This wall separates the fan cabinet of an air shower from the passage. Heights are from the ground, x from the wall's centre line.

- It closes the cabinet from 57 to 1,998, between end skins 998 apart. Column edges meet its face at x ±425; a deck meets its back at 496 to 516.
- Nozzle panel: 760 x 1,190, centred at 1,160, with twenty M5 screws evenly round 735 x 1,165. Unscrewed, it hangs on two hooks 20 wide at x ±338, height 1,649.8.
- Behind it, centred at 1,007, is a 630 x 630 filter; its clamps span 698. All are serviced from the passage.
- Return grille: 840 x 437, centred at 286, six M5 screws at x ±410 in three rows 190 apart. Its filter holder behind is 794 x 407. The blower, 440 x 331, comes out here.
- Air at 430 Pa pushes the nozzle panel outward with 350 N.
- Wiped with isopropanol; 300 needed yearly.

Everything serviceable in this cabinet must come out through the wall, so two openings set its shape. It is one flat piece of 1.0 mm stainless 304, 998 x 1,941, laser-cut, with the brushed side to the passage. 304 stands the isopropanol without paint.

The upper opening is 710 x 1,140. The clamps span 698, so each can be reached from the front, and the panel still laps the edge by 25 for its gasket and screws.

The lower one, 800 x 412, passes the 794 x 407 filter holder with about 3 to spare all round, and the blower easily.

All 26 screw holes are 6.4 for M5 clinch nuts, because the back is closed once the cabinet is welded. The air's 350 N over twenty screws is under 18 N each.

Two tongues left standing in the upper opening carry the panel's hooks. Their notches are 20.4 wide at the seat and flare to 24, so a hook finds its way in and the panel's holes line up sideways with the nuts.

CAD program (build123d, mm):

```python
"""Fan inner wall."""

import math
from build123d import *

DEPTH = 1000
HEIGHT = 2100
PLINTH = 55
ROOF_BAND = 100
EAVES = HEIGHT - ROOF_BAND
T = 1
FIT = 0.2  # gap at a corner, a bonded edge or a sliding fit
SEAL = 2
CLINCH_HOLE = {4: 5.4, 5: 6.4, 6: 8.7}
WALL_FOOT, WALL_TOP = PLINTH + SEAL, EAVES - SEAL
PANEL_Y = 1160
PANEL_H = 1140
FAN_OPENING = 710
LAP = 25
SCREW_PITCH = 200  # the most along a gasket
HOOK_Y = 490
HOOK_IN = 17
HOOK_W = 20
PERCH_L, PERCH_H, PERCH_NOTCH, PERCH_FLARE = 34, 20, 4, 2  # tongues of the inner wall that the hooks hang on
PREFILTER_H = 380
RETURN_Y, RETURN_W, RETURN_H, RETURN_LAP = 286, 800, 412, 20
TOP = (Align.CENTER, Align.CENTER, Align.MAX)
CUT = Mode.SUBTRACT


def row(pitch, count):
    return [(k - (count - 1) / 2) * pitch for k in range(count)]


def border(w, h, across, up, y=0):
    """Evenly spaced points round a rectangle."""
    return [(a, y + b) for i, a in enumerate(row(w / (across - 1), across)) for j, b in enumerate(row(h / (up - 1), up))
            if i in (0, across - 1) or j in (0, up - 1)]


def gasket_screws(w, h, lap=LAP, y=0):
    """Round an opening of this size."""
    return border(w + lap, h + lap, *[math.ceil((side + lap) / SCREW_PITCH) + 1 for side in (w, h)], y)


def grille_screws(y=0):
    return border(RETURN_W + RETURN_LAP, PREFILTER_H, 2, 3, y)


def hooks(opening, y=0):
    return [(x, y + HOOK_Y) for x in row(opening - 2 * HOOK_IN, 2)]


def pierce(points, d, plane=Plane.XY, reach=5):
    """Round holes through the sheet that lies at the plane."""
    with BuildSketch(plane) as holes:
        with Locations(*points):
            Circle(d / 2)
    extrude(holes.sketch, reach, both=True, mode=CUT)


def window(w, h, at=(0, 0), plane=Plane.XY, r=2, reach=5):
    """An oblong cut-out through the sheet that lies at the plane."""
    with BuildSketch(plane) as opening:
        with Locations(at):
            RectangleRounded(w, h, r)
    extrude(opening.sketch, reach, both=True, mode=CUT)


def inner_wall(opening):
    with BuildPart() as wall:
        with Locations((0, (WALL_FOOT + WALL_TOP) / 2)):
            Box(DEPTH - 2 * T, WALL_TOP - WALL_FOOT, T, align=TOP)
        with BuildSketch():
            with Locations((0, PANEL_Y)):
                RectangleRounded(opening, PANEL_H, 2)
            with Locations(*hooks(opening, PANEL_Y - FIT)):  # each perch has a flared notch, which centres the panel on its screws
                seat, mouth = HOOK_W / 2 + FIT, HOOK_W / 2 + PERCH_FLARE
                half = [(PERCH_L / 2, -PERCH_H), (PERCH_L / 2, PERCH_NOTCH), (mouth, PERCH_NOTCH), (seat, 0)]
                Polygon(*half, *[(-x, y) for x, y in half[::-1]], align=None, mode=CUT)
        extrude(amount=-T, mode=CUT)
        pierce(gasket_screws(opening, PANEL_H, y=PANEL_Y), CLINCH_HOLE[5])
    return wall.part


with BuildPart() as wall:
    add(inner_wall(FAN_OPENING))
    window(RETURN_W, RETURN_H, (0, RETURN_Y))
    pierce(grille_screws(RETURN_Y), CLINCH_HOLE[5])

result = wall.part
```
